Hose comes off our trolley's reel through the cage's open side, and something must lead it forward without letting it jump off. That is the hose guide.

Datum: the reel's axis, at the cage's mid-plane.

- Hose: 22 mm, running fore and aft through the guide about 50 mm forward, 245 mm up and 110 mm out from the mid-plane. The fitting on its reel end is 32 mm across and must pass too.
- Support: a 25 mm stainless frame tube. Its centre is 95 mm forward, 127 mm up and 150 mm out, and it leans 33 degrees from vertical, top to the rear.
- Turning cage: its open side ends 81 mm out, with a clear opening of 313 mm radius.

The operator may pull sideways on the guide with 200 N. It gets wet and gritty, and the hose must not be cut. One per trolley, 120 a year.

A smooth round rod is kind to the hose, so the guide is one piece of 10 mm 304 rod, bent cold and welded to the stainless tube. Its only edges are at the two cut ends, and the one in the eye must be well rounded. Left square, its edge could cut the hose, so it is rounded to a 4 mm radius before the guide is welded on. The rod's last 5 mm are straight to take that radius.

The first 69 mm lie along the inboard side of the frame tube, at its own lean, and give a long weld. The rod then turns upright and curls inward into an eye. Bends of 22 mm centre-line radius leave 34 mm clear width, enough for the 32 mm fitting. The rod's end stops 12 mm short of the upright, so the 22 mm hose can't slip out, and the eye needs no closing weld.

The eye reaches to 83.5 mm from the mid-plane and stays within 280 mm of the axis, so it stands just in front of the cage's opening, 2.5 mm further out than the turning rods reach and at least 33 mm inside the circle where they begin.

With 200 N sideways at the top of the eye, 78 mm above the straight, the rod sees 200 × 78 / 98 mm³ = 159 MPa. Annealed 304 yields at about 210 MPa.

The model, in FreeCAD:

```python
"""Hose guide. x runs to the rear, y up and z outward.
The reel's axis is at x = -4, y = 462; z = 0 lies 132.5 mm out from the cage's mid-plane."""

import FreeCAD as App
import Part
from FreeCAD import Vector
from math import cos, radians, sin


def polar(r, angle):
    return Vector(r * cos(radians(angle)), r * sin(radians(angle)), 0)


GUIDE_D, GUIDE_END_R = 10, 4                      # the end in the eye is rounded, so that it can't cut the hose
# start, heading, toward, steps
GUIDE_RUN = (Vector(-95, 595, 0), polar(1, 57), polar(1, 147), [("FEED", 69), ("BEND", 33, 20), ("FEED", 45), ("TURN", -90), ("BEND", 180, 22), ("FEED", 8), ("BEND", 90, 22), ("FEED", 5)])


def centre_line(run):
    here, heading, toward, steps = run
    edges = []
    for word, size, *radius in steps:
        if word == "FEED":
            end = here + heading * size
            edges.append(Part.LineSegment(here, end).toShape())
            here = end
        elif word == "TURN":
            toward = App.Rotation(heading, size).multVec(toward)
        else:
            pivot, centre = heading.cross(toward), here + toward * radius[0]
            middle, end = [centre - App.Rotation(pivot, size * f).multVec(toward) * radius[0] for f in (0.5, 1)]
            edges.append(Part.Arc(here, middle, end).toShape())
            turn = App.Rotation(pivot, size)
            heading, toward = turn.multVec(heading), turn.multVec(toward)
            here = end
    return Part.Wire(edges)


def stock_section(run, d):
    start, heading = run[:2]
    return Part.Wire([Part.Circle(start, heading, d / 2).toShape()])


part = centre_line(GUIDE_RUN).makePipeShell([stock_section(GUIDE_RUN, GUIDE_D)], True, False)
# Of the two cut ends, the one in the eye lies further inward
ends = [f for f in part.Faces if isinstance(f.Surface, Part.Plane)]
eye_end = min(ends, key=lambda f: f.CenterOfMass.z)
part = part.makeFillet(GUIDE_END_R, eye_end.Edges)

result = part
Part.show(result)
```
